A small carrying latch on a wet tile saw has to turn freely on an M6 bolt that is itself fully tightened, to about 5 kN. Heights are from the top of the rail's foot, on which the stack stands. The latch is 2 mm sheet with a 10.3 mm hole, and its underside must be 3.5 mm up, clear of the rail's inner corner. Above it lie a wave washer for a 10 mm shaft, 0.8 mm high at its working load of 90 N, and an 18 mm flat washer under the bolt's head. The rail's upright leg is 11 mm from the bolt's axis. We need 3,000 a year of the piece that carries the clamping load and forms the pivot, in wet grit.

The bolt must clamp something solid while the latch feels only its spring. That calls for a stepped bush whose length sets the gap.

It is turned in C360 brass, which machines quickly, doesn't rust and runs well against a sheet-metal latch.

The total height is 3.5 + 2 + 0.8 = 6.3 mm, so the flat washer lands on the bush just as the wave washer reaches its working height. The upper part is 10 mm in diameter and leaves the latch 0.3 mm of play. The lower 3.5 mm is 14 mm in diameter; its shoulder carries the latch and stays 4 mm clear of the rail's upright leg. The bore is 6.2 mm for the M6 bolt.

The thinnest section is 48 mm², so 5 kN gives 104 MPa in compression.

The part in CadQuery (millimetres):

```python
"""Latch bush."""

import cadquery as cq

LATCH_T = 2
WAVE_H = 0.8
BUSH_D = 10
BUSH_BORE = 6.2
LATCH_Z = 3.5  # over the rail's foot, clear of a rolled angle's root radius
BUSH_H = LATCH_Z + LATCH_T + WAVE_H

result = (
    cq.Workplane("XY")
    .circle(7)
    .extrude(LATCH_Z)
    .union(cq.Workplane("XY").circle(BUSH_D / 2).extrude(BUSH_H))
    .cut(cq.Workplane("XY").circle(BUSH_BORE / 2).extrude(BUSH_H))
)
```
